- Collects dry air from the side of an aluminium plate heat exchanger and leads it into the dryer's outlet port.
- Datum: the port's horizontal axis, where it meets the exchanger's flat side face.
- That face is 80 mm wide. Along both edges it has solid plate 6 mm thick.
- Air comes out of four upright slots, all within 25 mm either side of the axis and 5 to 28 mm above it.
- The exchanger's top is 36 mm above the axis. Tank and end caps, each 6 mm thick, must not rise above it.
- The port has a round aluminium neck of 42 mm, which ends 29 mm from the face.
- Loads: 14 bar, and 30 N of pipework hanging 261 mm from the face.
- All joints airtight; air up to 80 °C.
- 1200 a year.

A half-round shell suits the pressure: its wall meets the exchanger at a right angle, so the pressure pulls straight on the weld and does not bend it. I saw it from a half-round 6063 extrusion, which needs no forming, and cut one hole for the neck.

- Outer radius 40 mm spans the 80 mm face. The 4 mm wall lands on the solid 6 mm edge plates, where it can be welded.
- Length 60 mm, centred on the port. With a 6 mm cap the upper end is level with the exchanger's top, and all four slots open into the tank.
- Plain wall: 1.4 × 36 / 4 = 12.6 MPa.
- The 42.2 mm hole leaves 8.9 mm at each end. There the stress is 12.6 × 60 / 17.8 = 42 MPa, before the welded neck takes its share.
- The pipework gives 30 × 261 = 7.8 N m. On two feet of 4 × 60 mm that is 1.6 MPa.

CAD program (OpenSCAD, mm):

```openscad
// Outlet tank. Its origin lies on the exchanger's face at the tank's lower end,
// 30 mm below the port's axis; x points away from the exchanger, z up.

$fn = 192;

WELD_PLAY = 0.2;
OUTLET_Z = 688;
OUTLET_NECK_D = 42;
CORE_Z = 384;
CORE_HEIGHT = 340;
WET_LAYERS = 5;
WET_GAP = 8;
COLD_GAP = 5;
PARTING = 1;
CAP_SHEET = 6;
LAYER_PITCH = WET_GAP + COLD_GAP + 2 * PARTING;
CORE_DEPTH = (WET_LAYERS - 1) * LAYER_PITCH + WET_GAP + 2 * CAP_SHEET;
CORE_TOP = CORE_Z + CORE_HEIGHT;
TANK_R = CORE_DEPTH / 2;
TANK_WALL = 4;
TANK_CAP = 6;
OUTLET_TANK = 2 * (CORE_TOP - TANK_CAP - OUTLET_Z);

r = TANK_R;
length = OUTLET_TANK;
wall = TANK_WALL;
hole = OUTLET_NECK_D;
eps = 0.01;

difference() {
    linear_extrude(length)
        difference() {
            circle(r);
            circle(r - wall);
            translate([-r - eps, -r - eps])
                square([r + eps, 2 * (r + eps)]);
        }
    translate([0, 0, length / 2])
        rotate([0, 90, 0])
            cylinder(d = hole + WELD_PLAY, h = r + eps);
}
```
